The plate closes the elbow side of a carriage that runs on a forearm arc; 100 a year. Depths are behind its rail-side face, heights from the arm's axis. Cam followers with M6 × 10 studs and 3 mm nuts run in a groove of 79.5 mm radius: two 19 degrees either side of bottom, and an eccentric one with an 8 mm collar at bottom. Rubber guards with 4.7 mm pegs push in 13.5 mm beyond the outer two. The carriage block has M5 threads at ±37.5 across, heights −116 and −146, and 4 mm dowels at −104. A pulley shaft at height −159, with a 22 mm hub that reaches 5.5 mm deep, ends in a magnet, 7.5 mm deep. Its encoder, 37 mm across with a 24 mm nose 11.5 long and two M3 threads on 32 mm, needs a 1.5 mm gap. Above −100, slide rods pass 12 mm deep. At the sides the elbow's drive passes, 13.5 mm deep at the nearest. Inside 70 mm radius lies the patient's arm. The followers bring about 500 N radially.

Two thicknesses are asked for. A 10 mm stud with a 3 mm nut suits a 6 mm wall, and that also lets the slide rods pass. The encoder's flange has to sit at 7.5 + 1.5 + 11.5 = 20.5 mm. So the plate is 6 mm thick, with a boss rising to 20.5 mm only below height −104. It is milled in one piece from 6061, which keeps the encoder's bore true to the follower holes.

The load is light for the wall, even if all 500 N come on one 6 mm stud hole: 500 / (6 × 6) = 14 MPa. The wheel's middle stands 4.7 mm off the face, so 7.7 mm from the wall's middle, and tilts the stud with 500 × 7.7 = 3850 N mm. If the nut took no share, that would add 6 × 3850 / (6 × 6²) = 107 MPa at the hole's ends, 121 MPa in all; 6061-T6 yields at about 275 MPa. Over a strip of wall 20 mm wide the same moment gives 6 × 3850 / (20 × 6²) = 32 MPa in bending.

The inner edge is cut to 70 mm radius for the arm. Four countersunk M5 screws hold the plate. The dowels enter one round hole and one slot, so their spacing need not be exact. The encoder's M3 screws come from the rail side, sunk 5.5 mm. A 9 mm hole beside the boss passes its lead.

CAD program (build123d, mm):

```python
"""Rear plate. Thin at its sides, which pass the elbow.
x runs along the arm from the elbow's axis: the rail-side face lies at x = 80.5, and depths run toward -x. z is the height from the arm's axis."""

import math
from typing import NamedTuple
from build123d import *

CUT = Mode.SUBTRACT
UP, DOWN = (Align.CENTER, Align.CENTER, Align.MIN), (Align.CENTER, Align.CENTER, Align.MAX)
SHOULDER_Z = 875
UPPER_ARM = 280
SHOULDER = Pos(0, 0, SHOULDER_Z)
ELBOW = SHOULDER * Pos(UPPER_ARM, 0, 0)
LEAD_IN = 0.5  # chamfer on pilots and seats
PRESS = 0.02  # the second dowel's slot is this much wider than the dowel


def on_x(x):
    """Sketch (y, z); extrudes toward +x."""
    return Plane.YZ.offset(x)


def polar(r, angle, centre=(0, 0)):
    return (centre[0] + r * math.cos(math.radians(angle)), centre[1] + r * math.sin(math.radians(angle)))


def lifted(frame, z):
    return frame * Pos(0, 0, z)


def ring_of(d, count, start=0.0, centre=(0, 0)):
    return [polar(d / 2, start + 360 * k / count, centre) for k in range(count)]


def corners_of(u, v, centre=(0, 0)):
    return [(centre[0] + a * u, centre[1] + b * v) for a in (1, -1) for b in (1, -1)]


def both_sides(points):
    """A half outline and its mirror image about the second axis."""
    return [*points, *((-p[0], *p[1:]) for p in reversed(points) if p[0])]


def bend_ends(before, corner, after, radius):
    """Start, middle and end of the arc that rounds a corner."""
    a, b = (before - corner).normalized(), (after - corner).normalized()
    half = math.radians(a.get_angle(b)) / 2
    return corner + a * (radius / math.tan(half)), corner + (a + b).normalized() * (radius / math.sin(half) - radius), corner + b * (radius / math.tan(half))


def rounded_wire(points):
    """A closed outline through (u, v) or (u, v, corner radius)."""
    at = [Vector(*p[:2]) for p in points]
    turns = [bend_ends(at[k - 1], at[k], at[(k + 1) % len(at)], p[2]) if len(p) > 2 and p[2] else (at[k],) for k, p in enumerate(points)]
    edges = []
    for turn, following in zip(turns, turns[1:] + turns[:1]):
        if len(turn) == 3:
            edges.append(Edge.make_three_point_arc(*turn))
        if (following[0] - turn[-1]).length > 1e-6:
            edges.append(Edge.make_line(turn[-1], following[0]))
    return Wire(edges)


def outline(points, mode=Mode.ADD):
    area = sum(p[0] * q[1] - q[0] * p[1] for p, q in zip(points, points[1:] + points[:1]))
    add(Face(rounded_wire(points if area > 0 else points[::-1])), mode=mode)


def about(width, middle=0.0):
    return (middle - width / 2, middle + width / 2)


def discs(d, *centres, mode=Mode.ADD):
    with Locations(*(centres or [(0, 0)])):
        Circle(d / 2, mode=mode)


def facing(way, level, points=((0, 0),)):
    """Places on the plane at that level, with their z along way ("+x", "-y", ...); points give the other two coordinates."""
    k = "xyz".index(way[1])
    normal = [(1 if way[0] == "+" else -1) * (i == k) for i in range(3)]
    return tuple(Plane((*p[:k], level, *p[k:]), x_dir=(0, 1, 0) if k == 0 else (1, 0, 0), z_dir=normal).location for p in points)


def seat(d, way, level, depth, points=((0, 0),)):
    """A bored seat with its lead-in, in the face that looks along way."""
    with Locations(*facing(way, level, points)):
        Cylinder(d / 2, depth, align=DOWN, mode=CUT)
        Cone(d / 2, d / 2 + LEAD_IN, LEAD_IN, align=DOWN, mode=CUT)


CLEARANCE = {3: 3.4, 4: 4.5, 5: 5.5, 6: 6.6, 8: 9, 12: 13.5}
COUNTERBORE = {3: 6.5, 4: 8, 5: 9.5, 6: 11, 8: 14}
SUNK_HEAD = 2.24  # times the thread
CAP = "ISO4762"
SUNK = "ISO10642"
DOWEL = "ISO2338"


class Screws(NamedTuple):
    """Like fasteners: each seat is the middle of the bearing face, with the shank along its -z; the thread starts at grip."""

    kind: str
    d: float
    length: float
    grip: float
    frame: Location
    seats: tuple
    sink: float = 0  # depth of the counterbore

    def seen_from(self, frame=None):
        return [s if frame is None else frame.inverse() * self.frame * s for s in self.seats]


def cleared(screws, frame=None, head=True):
    """Clearance holes, with the counterbore or countersink if the head lies in this piece."""
    for place in screws.seen_from(frame):
        with Locations(place):
            Cylinder(CLEARANCE[screws.d] / 2, screws.grip, align=DOWN, mode=CUT)
            if head and screws.sink:
                Cylinder(COUNTERBORE[screws.d] / 2, screws.sink, align=UP, mode=CUT)
            if head and screws.kind == SUNK:
                Cone(screws.d / 2, SUNK_HEAD * screws.d / 2, (SUNK_HEAD - 1) * screws.d / 2, align=DOWN, mode=CUT)


def reamed(dowels, frame=None, beyond=2.0, under=0.0):
    """Dowel holes; a dowel stands on its seat, along +z."""
    with Locations(*(p * Pos(0, 0, -beyond) for p in dowels.seen_from(frame))):
        Cylinder((dowels.d - under) / 2, dowels.length + 2 * beyond, align=UP, mode=CUT)


def located(dowels, pair, beyond=2.0):
    """A reamed hole for the first of two dowels, and for the second a slot that points at it."""
    first, second = (dowels.seats[k] for k in pair)
    reamed(dowels._replace(seats=(first,)), beyond=beyond)
    with BuildSketch(Plane(second.position, x_dir=first.position - second.position, z_dir=second.z_axis.direction).offset(-beyond)) as oblong:
        SlotCenterToCenter(1, dowels.d + PRESS)
    extrude(oblong.sketch, amount=dowels.length + 2 * beyond, mode=CUT)


class Rail(NamedTuple):
    """An open ring about x, with a groove in each face and one in its rim; beside that, toothed belts lie on the rim, their smooth backs outward."""

    x: tuple
    inside: float
    rim: float
    track: float  # radius on which the side followers stand
    top: float  # the ring ends at this height
    hook: float  # its ends' inner edges are this far from the middle
    screw: float  # the screws of its stops this far
    anchor: float  # and the belts' ferrules this far
    belts: tuple  # their middles
    hard: float  # it is case-hardened up to this height; its ends stay soft for their threads
    nose: tuple  # of its stops: from, to, length
    heel: float = 0  # they reach this far over the carriage block, and land on it once the rubber has given

    @property
    def middle(self):
        return sum(self.x) / 2

    @property
    def cheeks(self):
        return (self.x[0] - RAIL_GAP, self.x[1] + RAIL_GAP)


FOLLOWER_STUD = (6, 10)
ECCENTRIC = (8, 0.25)  # collar, throw
GROOVE = 12.04
RAIL_GAP = 0.5
CHEEK = 6
SIDE_GROOVE = 12.3  # each side follower runs on one wall only. No grinding wheel reaches these grooves: they are finished before the quench, and the eccentrics take up what it moves them
GUARD_HOLE = 4.5
GUARD_AHEAD = 13.5
FORE_RAIL = Rail((81, 131), 70, 89.5, 79.5, 5, 69.8, 74.5, 83, (88.5,), -13, (85, 91, 3))
ARC_BELT_THICK = 1.9
BELT_ROLLER = (24, 8, 15)  # yoke roller NATR 8: outside, bore, width


class Rollers(NamedTuple):
    """A carriage's followers, in pairs at these angles from its middle; the eccentric ones are turned against the grooves' other walls.
    Two belt rollers lift each belt off the rim, and lead it round the motor's pulley inside the carriage."""

    rail: Rail
    middle: float
    side: float
    rim: float
    eccentric: tuple
    belt: float
    pulley: float  # its distance from the limb's axis

    def on_cheek(self, k, angles, wall=0):
        """On the rear cheek or the front one; wall 1 is the side that the hanging arm loads, -1 the other."""
        radius = self.rail.track + wall * (2 * k - 1) * (SIDE_GROOVE - GROOVE) / 2
        return tuple(Plane((self.rail.cheeks[k], *polar(radius, self.middle + a)), x_dir=(0, *polar(1, self.middle + a)), z_dir=(1 - 2 * k, 0, 0)).location for a in angles)

    def on_block(self, ahead=0.0):
        angles = [(s, self.middle + s * self.rim) for s in (-1, 1)]
        return tuple(Plane((self.rail.middle, *polar(s * ahead, a + 90, polar(self.rail.rim + RAIL_GAP, a))), x_dir=(1, 0, 0), z_dir=(0, *polar(-1, a))).location for s, a in angles)

    def cheek_followers(self, k):
        return self.on_cheek(k, about(2 * self.side), 1)

    def cheek_eccentrics(self, k):
        return self.on_cheek(k, self.eccentric, -1)

    def cheek_guards(self, k):
        return self.on_cheek(k, about(2 * (self.side + math.degrees(GUARD_AHEAD / self.rail.track))))

    def followers(self):
        return (*self.cheek_followers(0), *self.cheek_followers(1))

    def eccentrics(self):
        return (*self.cheek_eccentrics(0), *self.cheek_eccentrics(1))

    def guards(self):
        return (*self.cheek_guards(0), *self.cheek_guards(1), *self.on_block(GUARD_AHEAD))

    def belt_rollers(self):
        return [polar(self.rail.rim + ARC_BELT_THICK + BELT_ROLLER[0] / 2 + 0.05, self.middle + s * self.belt) for s in (-1, 1)]

    def facets(self):
        """The room that a carriage block leaves for its rail; the rim followers stand on its two outer facets."""
        apothem = self.rail.rim + RAIL_GAP
        corner, end = (apothem / math.cos(math.radians(a)) for a in (self.rim / 2, 30))
        return [(0, 0), polar(end, self.middle - self.rim - 30), *((*polar(corner, self.middle + s * self.rim / 2), 20) for s in (-1, 1)), polar(end, self.middle + self.rim + 30)]


def stud_holes(places, d, depth=CHEEK):
    with Locations(*places):
        Cylinder(d / 2, depth, align=DOWN, mode=CUT)


def cheek_holes(rollers, k, thick=CHEEK):
    eccentrics = rollers.cheek_eccentrics(k)
    stud_holes(rollers.cheek_followers(k), FOLLOWER_STUD[0])
    stud_holes(rollers.cheek_guards(k), GUARD_HOLE, thick)
    stud_holes([p * Pos(0, ECCENTRIC[1], 0) for p in eccentrics], ECCENTRIC[0])
    if thick > CHEEK:  # the nuts are sunk
        stud_holes([lifted(p, -CHEEK) for p in (*rollers.cheek_followers(k), *(p * Pos(0, ECCENTRIC[1], 0) for p in eccentrics))], 15, thick - CHEEK)


ROLL_HALF, ROLL_PLATES, ROLL_BOTTOM = 45, (60, FORE_RAIL.cheeks[1] + FOLLOWER_STUD[1]), -192
ROLL_ROLLERS = Rollers(FORE_RAIL, 270, 19, 17, (0,), 8.6, 159)
ROLL_MOTOR_Z, ROLL_BOSS_TOP = -ROLL_ROLLERS.pulley, -104  # above that the rear plate is thin, and passes the slide's rods
SENSOR_NOSE = 24
SENSOR_CIRCLE = 32
ROLL_SENSOR = ELBOW * facing("-x", ROLL_PLATES[0], [(0, ROLL_MOTOR_Z)])[0]
SENSOR_LEAD = (29, -156)
ROLL_HOLES = corners_of(37.5, 15, (0, -131))
REAR_PLATE_SCREWS = Screws(SUNK, 5, 16, CHEEK, ELBOW, facing("-x", FORE_RAIL.cheeks[0] - CHEEK, ROLL_HOLES))
ROLL_DOWELS = Screws(DOWEL, 4, 12, 0, ELBOW, tuple(p for way, x, z in (("-x", FORE_RAIL.cheeks[0] + 6.5, -104), ("+x", FORE_RAIL.cheeks[1] - 6, -131)) for p in facing(way, x, [(37.5, z), (-37.5, z)])))
SENSOR_SCREWS = Screws(CAP, 3, 20, 15, ROLL_SENSOR, facing("-z", -15, ring_of(SENSOR_CIRCLE, 2)), FORE_RAIL.cheeks[0] - ROLL_PLATES[0] - 15)


def roll_outline(bottom, top=None):
    upper = [(ROLL_HALF, -72, 4), (*polar(FORE_RAIL.inside - 2, 303), 0)] if top is None else [(ROLL_HALF, top)]
    outline(both_sides([(24, bottom, 14), (ROLL_HALF, -156, 10), *upper]))
    if top is None:
        Circle(FORE_RAIL.inside, mode=CUT)
    discs(9, SENSOR_LEAD, mode=CUT)


face, back = FORE_RAIL.cheeks[0], FORE_RAIL.cheeks[0] - CHEEK
with BuildPart() as plate:
    with BuildSketch(on_x(back)):
        roll_outline(ROLL_BOTTOM)
    extrude(amount=CHEEK)
    with BuildSketch(on_x(ROLL_PLATES[0])):
        outline(both_sides([(21, ROLL_BOTTOM + 4, 10), (21, -140, 6), (13, -130, 6), (13, ROLL_BOSS_TOP, 4)]))
    extrude(amount=back - ROLL_PLATES[0])
    seat(SENSOR_NOSE, "-x", ROLL_PLATES[0], face - ROLL_PLATES[0], [(0, ROLL_MOTOR_Z)])
    cheek_holes(ROLL_ROLLERS, 0)
    cleared(REAR_PLATE_SCREWS)
    cleared(SENSOR_SCREWS, ELBOW)
    located(ROLL_DOWELS, (0, 1))

result = plate.part
```
